We need 100 a year of the body that carries the inner magnets of a magnetic coupling, runs dry at 1,300 r/min and passes 130 N m at peak from a 24 mm shaft with an 8 × 7 × 32 key. Taking the rear face of the shaft's 6005 bearing as datum, the core bears on that bearing's inner ring; an M20 nut with a 37 mm washer clamps it 36 mm behind, reached by a socket from the rear; twelve magnets, 20° wide with a 41 mm inner radius, lie from 18 to 138 mm behind, and each sends roughly 0.85 T through its inner face. A thin sheath with a 94.4 mm bore covers them and needs a seat in front, a tip with a steady bearing is pressed into the rear end and made to suit it, and the fixed bulkhead's face stands 1 mm behind the datum.

The core has to carry torque and also close the magnetic circuit behind the magnets, so it must be magnetic steel. C45 does both and turns well.

I make it a cup. The wall, 81.8 mm outside and 74 mm inside, leaves 0.1 mm for glue under the magnets. Half a magnet's flux, 0.85 T over 7.2 mm, turns into 3.9 mm of wall at about 1.6 T, which the steel still carries. The open bore also lets the socket reach the nut and takes the tip.

A 94.3 mm flange in front stops the magnets endways and seats the sheath over 5 mm. The hub's nose narrows to 31 mm, so it touches only the bearing's inner ring and keeps clear of the bulkhead.

Web and nose together are 36 mm long, enough for the whole key. Eight 16 mm holes take weight out of the web, and the keyway is broached. Its top lies 15.3 mm from the axis and the edge of the nose's face 15.5 mm, so a plain keyway would break out at its corners and leave a lip only 0.2 mm thick against the bearing. I have that lip milled away over the front 1 mm after broaching, before it can break off there. Behind the cut the nose is 1.4 mm thick over the middle of the keyway and 0.85 mm at its corners. The key ends 1.5 mm behind the face, so it keeps its whole seat.

The model, in build123d:

```python
"""Inner core.

It stands on its open rear end, at z = 0, and its front face, which bears on the 6005 bearing, lies at z = 138.5.
Stations rise toward the front; the rear face of that bearing, the brief's datum, is station -29.
"""

import math
from build123d import *

CORD = 3
B6005 = (25, 47, 12, -29)
CORE_KEY = (8, 7, 32, 4, 24, -46.5)
MAGNET_T = 6
MAGNET_L = 120
X_MAGNET = -167
X_MAGNET_END = X_MAGNET + MAGNET_L
INNER_MAGNET_BORE = 82
MAGNET_GLUE, MAGNET_ROOM, MAGNET_END = 0.1, 0.2, 0.5  # under a magnet, between it and its skin, and at its end; all filled with epoxy
CORE_D, CORE_BORE, X_CORE, X_CORE_WEB = INNER_MAGNET_BORE - 2 * MAGNET_GLUE, 74, X_MAGNET - MAGNET_END, -65
CORE_HOLES, CORE_HOLE_D, CORE_HOLE_R = 8, 16, 27.5
SKIN_LAP = 5
BOND = 0.05
SHEATH_D = INNER_MAGNET_BORE + 2 * (MAGNET_T + MAGNET_ROOM)  # inside


def polar(r, angle):
    return r * math.cos(math.radians(angle)), r * math.sin(math.radians(angle))


def circle_of(r, count, start=0):
    return [polar(r, start + 360 * k / count) for k in range(count)]


class Turned:
    """The half section of a round piece.

    corners: (diameter, station) or (diameter, station, break), from the rear face along the outside and back through
    the bore; a positive break is a chamfer, a negative one a radius. grooves: (root diameter, from, to).
    threads: (male, diameter, pitch, from, to). All are kept with z measured from the rear face, x0.
    """

    def __init__(self, corners, grooves=(), bore_grooves=(), threads=()):
        self.x0 = min(c[1] for c in corners)
        self.length = round(max(c[1] for c in corners) - self.x0, 4)
        span = lambda a, b: sorted((self.z(a), self.z(b)))
        self.grooves = [(d, *span(a, b)) for d, a, b in grooves]
        self.bore_grooves = [(d, *span(a, b)) for d, a, b in bore_grooves]
        self.threads = [(male, d, pitch, *span(a, b)) for male, d, pitch, a, b in threads]
        spots = [Vector(c[0] / 2, self.z(c[1])) for c in corners]
        self.outline = []  # (radius, z, radius of the arc that leads here)
        for k, (here, corner) in enumerate(zip(spots, corners)):
            size = corner[2] if len(corner) > 2 else 0
            back, on = (spots[k - 1] - here).normalized(), (spots[(k + 1) % len(spots)] - here).normalized()
            leg = size if size >= 0 else -size / math.tan(math.acos(back.dot(on)) / 2)
            arc = math.copysign(size, on.cross(back).Z) if size < 0 else 0
            for spot, radius in [(here + back * leg, 0), (here + on * leg, arc)][: 2 if size else 1]:
                self.outline.append((round(spot.X, 4), round(spot.Y, 4), radius))

    def z(self, station):
        return round(station - self.x0, 4)

    def section(self):
        with BuildSketch(Plane.XZ) as half:
            with BuildLine():
                for a, b in zip(self.outline, self.outline[1:] + self.outline[:1]):
                    if b[2]:
                        RadiusArc(a[:2], b[:2], -b[2])
                    else:
                        Line(a[:2], b[:2])
            make_face()
            for grooves, side in ((self.grooves, Align.MIN), (self.bore_grooves, Align.MAX)):
                for d, z0, z1 in grooves:
                    with Locations((d / 2, z0)):
                        Rectangle(CORD, z1 - z0, align=(side, Align.MIN), mode=Mode.SUBTRACT)
        return half.sketch

    def listed_threads(self):
        return [thread(male, d, pitch, (0, 0, z0), (0, 0, z1)) for male, d, pitch, z0, z1 in self.threads]


def thread(male, d, pitch, start, end):
    return {"male": male, "d": d, "pitch": pitch, "from": list(start), "to": list(end)}


def keyway_top(key):
    _, height, _, depth, shaft, _ = key
    return shaft / 2 - depth + height + 0.3


POLE_D = SHEATH_D - 2 * BOND
INNER_CORE = Turned(
    [(CORE_BORE, X_CORE, 0.5), (CORE_D, X_CORE, 0.3), (CORE_D, X_MAGNET_END), (POLE_D, X_MAGNET_END), (POLE_D, X_MAGNET_END + SKIN_LAP, 0.5),
     (38, X_MAGNET_END + SKIN_LAP), (38, B6005[3] - 3), (31, B6005[3]), (CORE_KEY[4], B6005[3], 0.8), (CORE_KEY[4], X_CORE_WEB), (CORE_BORE, X_CORE_WEB, -1)])
CORE_HOLE_PLACES = circle_of(CORE_HOLE_R, CORE_HOLES, 180 / CORE_HOLES)
LIP_CUT = 1  # the thin lip over the keyway is cut away this far behind the nose's face

with BuildPart() as core:
    revolve(INNER_CORE.section(), axis=Axis.Z)
    with Locations(*CORE_HOLE_PLACES):
        Hole(CORE_HOLE_D / 2)
    with BuildSketch():
        Rectangle(keyway_top(CORE_KEY), CORE_KEY[0], align=(Align.MIN, Align.CENTER))
    extrude(amount=INNER_CORE.length, mode=Mode.SUBTRACT)
    with BuildSketch(Plane.XY.offset(INNER_CORE.length - LIP_CUT)):
        Rectangle(B6005[1] / 2, CORE_KEY[0], align=(Align.MIN, Align.CENTER))
    extrude(amount=LIP_CUT, mode=Mode.SUBTRACT)

result = core.part
```
